On a ball screw's 12 mm journal, a lock nut has to clamp the inner rings of two bearings, but it cannot reach them: the housing's lip lies between. Design the piece that passes the force on.

- The lip is 6 mm thick, with a 24 mm hole. The inner ring starts at its inner face, and the nut's face is to stand level with its outer face.
- The inner ring is 17.1 mm outside. The outer ring begins at 23 mm and must not be touched.
- The piece goes on over an M12 x 1 thread and turns with the screw, at up to 3,000 rpm.
- It carries up to 2,082 N of thrust besides the nut's preload.
- Tilted end faces would bend the journal.
- Three go into each robot, so 600 a year.

A plain steel ring does this, turned from free-cutting bar and then faced to length in a collet, which keeps its two ends parallel.

It is 6 mm long, the thickness of the lip. The bore is 12.05 mm, loose enough to slide over the thread and close enough to stay centred. One end of the bore has a 0.5 mm lead-in.

The outside is 16.5 mm. That is just under the inner ring's 17.1, so it bears on nearly the whole ring and cannot reach the outer one. It runs 3.75 mm clear of the hole in the lip.

At the end with the lead-in, 80 mm² of face is left. The thrust makes 2,082 / 80 = 26 MPa there, which leaves plenty for the preload. The ring is blackened against rust.

CAD program (build123d, mm):

```python
"""Bearing spacer."""

from build123d import *

LEAD_IN = 0.5
JOURNAL_D = 12
FIXED_LIP = 6
SPACER_D, SPACER_PLAY = 16.5, 0.05
LOW = (Align.CENTER, Align.CENTER, Align.MIN)


def top(z):
    return Plane.XY.offset(z)


def drilled(plane, points, d, depth):
    with Locations(plane), Locations(*points):
        Cylinder(d / 2, depth, align=(Align.CENTER, Align.CENTER, Align.MAX), mode=Mode.SUBTRACT)


def coned(plane, points, d, mouth):
    with Locations(plane), Locations(*points):
        Cone(d / 2, mouth / 2, (mouth - d) / 2, align=(Align.CENTER, Align.CENTER, Align.MAX), mode=Mode.SUBTRACT)


def seat(plane, points, d, depth):
    """A reamed or bored hole with its lead-in."""
    drilled(plane, points, d, depth)
    coned(plane, points, d, d + 2 * LEAD_IN)


with BuildPart() as piece:
    Cylinder(SPACER_D / 2, FIXED_LIP, align=LOW)
    seat(top(FIXED_LIP), [(0, 0)], JOURNAL_D + SPACER_PLAY, FIXED_LIP)

result = piece.part
```
